- Common drain of a three-branch vacuum filtration manifold for water laboratories. It collects the filtrate and carries all three stations. 1,000 a year, one per unit.
- Datum: the tube's mid-length, on its level axis.
- Ends, at 139 mm either side: a 304 boss, 32 mm across, with a short locating plug turned to suit the tube's bore.
- Top, at -105, 0 and 105 mm: a 304 stub with a 5 mm bore. Its foot is hollowed to fit a 32 mm cylinder and covers 16.5 mm along the tube and about 20 mm across it.
- All joints are permanent, vacuum-tight and free of crevices.
- Loads: 100 kPa vacuum, and 50 N sideways on a funnel's rim, 215 mm above the axis.
- The rest of the unit weighs 4.0 kg, of 5 kg allowed.
- Brushed out from the ends, wiped with 70% ethanol, steamed at 121 °C. It must not rust.

Weight decides between tube and bar. A 32 mm bar with a 12 mm hole would weigh 1.5 kg and bring the unit to 5.5 kg. A tube with a 2 mm wall weighs 0.41 kg (188 mm² x 278 mm x 7.9 g/cm³).

I saw it from 304 stock, which bears steam and can be TIG-welded to the bosses and stubs. The 28 mm bore runs straight through with nothing inside to stop a brush.

The push on a rim twists the tube with 50 N x 215 mm = 10.7 N m. On 2,660 mm³ that is 4 MPa in the plain wall. If only one end is held, the push also bends the tube with 50 N x 244 mm, or 9 MPa on 1,330 mm³. Vacuum adds 0.1 MPa x 16 / 2 = 0.8 MPa. Neither sum covers local bending of the wall round a stub, which has to be tested.

The three holes are drilled through the top wall only. At 13 mm they leave 1.75 mm of wall under each foot, measured along the tube. A 16 mm hole would leave 0.25 mm to weld to.

The part in build123d (millimetres):

```python
"""Drain tube."""

from build123d import *

PITCH = 105
SPAN = 310
STATIONS = (-PITCH, 0, PITCH)
TUBE_D, TUBE_WALL, BRANCH_D = 32, 2, 13  # wall and holes
BOSS_COLLAR = 16
TUBE_L = SPAN - 2 * BOSS_COLLAR


def disc(d, z0, z1, mode=Mode.ADD):
    """A cylinder on the z axis."""
    with Locations((0, 0, (z0 + z1) / 2)):
        Cylinder(d / 2, abs(z1 - z0), mode=mode)


def bore(d, z0, z1):
    disc(d, z0, z1, Mode.SUBTRACT)


with BuildPart() as tube:
    with BuildSketch(Plane.YZ):
        Circle(TUBE_D / 2)
        Circle(TUBE_D / 2 - TUBE_WALL, mode=Mode.SUBTRACT)
    extrude(amount=TUBE_L / 2, both=True)
    with Locations(*[(x, 0, 0) for x in STATIONS]):
        bore(BRANCH_D, 0, TUBE_D)

result = tube.part
```
